In the folding hinge of a small drone's arm, this piece slides along the axis, turns with the arm, and is pressed down onto a fixed acetal cam so that the arm snaps to either end of its travel. Heights in mm are from the hinge's ledge: the cam's ring, 9.7 inside and 13.1 outside, has two opposite crests at 3.7, each flat for 21.5° either side, with ramps falling 0.065 a degree to valleys at 1.6; a 5 mm hub stands inside it to 2.8, on a floor at 0.8. The arm's cup is 13.4 across with its roof at 9.3, two opposite keys 2 wide reaching in to radius 5.4, and a 5 mm sleeve round the pin. A spring 7.2 across presses with 25 to 41 N; the arm swings up to 65° either side of the crest, and must still be pushed onward there. 200,000 a year, greased.

The arm must still be driven at the end of its swing, so the lobes have to rest on the ramps there, not in the valleys. Two lobes with flats of 20° either side do this. At 65° the tips stand at 3.7 - 0.065 x (65 - 21.5 - 20) = 2.17 mm, 0.57 mm above the valley floor. The flanks are helical like the cam's, so they bear across their width.

Nylon 6 runs well on acetal, and one injection moulding forms lobes, spring well and keyways together.

The body is 13 mm across and 5.4 mm high, which leaves 0.2 mm under the cup's roof as it passes the crest. A 7.5 mm well takes the spring deep inside; its foot reaches 0.8 mm below the lobes' tips, inside the cam's ring, to gain length. The keyways are 2.1 mm wide. At 41 N the ramps give 0.15 N m, about 13 N on each key before friction.

The part in FreeCAD (millimetres):

```python
"""Hinge follower."""

import math
import FreeCAD as App
import Part
from FreeCAD import Vector

FINE_DRAFT = 0.5
GAP = 0.1
LEAD_IN = 0.4
ROOT_D = 16.0
CUP_D = 13.4
CAM_VALLEY = 1.6
CAM_TOP = 3.7
CAM_RISE = 0.065
NOSE = 20.0
FOLLOWER_D, FOLLOWER_H, FOLLOWER_WELL, FOLLOWER_FLOOR = 13.0, 5.4, (7.5, 9.3), (-0.8, 0.2)  # heights count from its lobes' tips
KEY_W, KEY_R, SLEEVE_D = 2.0, 5.4, 5.0

AXIS = Vector(0, 0, 1)


def oblong(x0, x1, y0, y1, z=0.0, inset=0.0):
    """A rectangular wire at the height z, drawn in by inset."""
    x0, x1, y0, y1 = *sorted((x0, x1)), *sorted((y0, y1))
    x0, x1, y0, y1 = x0 + inset, x1 - inset, y0 + inset, y1 - inset
    points = [Vector(x0, y0, z), Vector(x1, y0, z), Vector(x1, y1, z), Vector(x0, y1, z)]
    return Part.makePolygon(points + points[:1])


def pocket(sides, z0, z1, inset=0.0, draft=0.0):
    """A rectangular cutter from z0 to z1; it narrows toward z1 by the draft."""
    end_inset = inset + abs(z1 - z0) * math.tan(math.radians(draft))
    return Part.makeLoft([oblong(*sides, z0, inset), oblong(*sides, z1, end_inset)], True, True)


def cone(d, z0, z1, draft=FINE_DRAFT):
    """A round boss or hole, d across at z0, that narrows toward z1 by the draft."""
    h = abs(z1 - z0)
    return Part.makeCone(d / 2, d / 2 - h * math.tan(math.radians(draft)), h, Vector(0, 0, z0), Vector(0, 0, math.copysign(1, z1 - z0)))


def dowel(d, z0, z1, size=LEAD_IN, draft=FINE_DRAFT):
    """A round boss whose end at z1 is chamfered."""
    shoulder = z1 - math.copysign(size, z1 - z0)
    shoulder_d = d - 2 * abs(shoulder - z0) * math.tan(math.radians(draft))
    return [cone(d, z0, shoulder, draft), cone(shoulder_d, shoulder, z1, 40)]


def sector(r0, r1, z0, z1, start, end):
    """Part of a ring round z, between two angles."""
    points = [polar(r, start, z) for r, z in ((r0, z0), (r1, z0), (r1, z1), (r0, z1))]
    return Part.Face(Part.makePolygon(points + points[:1])).revolve(Vector(0, 0, 0), AXIS, end - start)


def polar(r, angle, z=0.0):
    return Vector(r * math.cos(math.radians(angle)), r * math.sin(math.radians(angle)), z)


def spline(points):
    curve = Part.BSplineCurve()
    curve.interpolate(points)
    return curve.toShape()


def valleys(flat, tip, way):
    """What is cut from a ring to leave two lobes with helical flanks. Their flats lie at the height tip and look up (1) or down (-1)."""
    lift, radii = CAM_TOP - CAM_VALLEY, (FOLLOWER_WELL[1] / 2 - GAP, CUP_D / 2)
    span, cuts = lift / CAM_RISE, []
    for crest in (0, 180):
        cuts.append(sector(*radii, tip - way * lift, tip + way, crest + flat + span, crest + 180 - flat - span))
        for turn in (1, -1):
            rails = [spline([polar(r, crest + turn * (flat + span * k / 6), tip - way * lift * k / 6) for k in range(7)]) for r in radii]
            cuts.append(Part.makeRuledSurface(*rails).extrude(Vector(0, 0, way * (lift + 1))))
    return cuts


# The quarter turn puts the cone's seam where a keyway removes it
follower = cone(FOLLOWER_D, FOLLOWER_H, 0).rotated(Vector(0, 0, 0), AXIS, 90)
follower = follower.cut(valleys(NOSE, 0, -1))
follower = follower.multiFuse(dowel(FOLLOWER_WELL[1], FOLLOWER_H, FOLLOWER_FLOOR[0], 0.3, FINE_DRAFT)).removeSplitter()
follower = follower.cut(cone(FOLLOWER_WELL[0], FOLLOWER_H, FOLLOWER_FLOOR[1]))
follower = follower.cut(Part.makeCylinder((SLEEVE_D + 0.25) / 2, FOLLOWER_FLOOR[1] - FOLLOWER_FLOOR[0], Vector(0, 0, FOLLOWER_FLOOR[0])))
for side in (1, -1):
    keyway = (-KEY_W / 2 - 0.05, KEY_W / 2 + 0.05, side * (KEY_R - 0.15), side * ROOT_D)
    follower = follower.cut(pocket(keyway, FOLLOWER_H, 0, draft=-FINE_DRAFT))
    follower = follower.cut(pocket(keyway, FOLLOWER_H, FOLLOWER_H - LEAD_IN, -0.3, 40))

result = follower
Part.show(result)
```
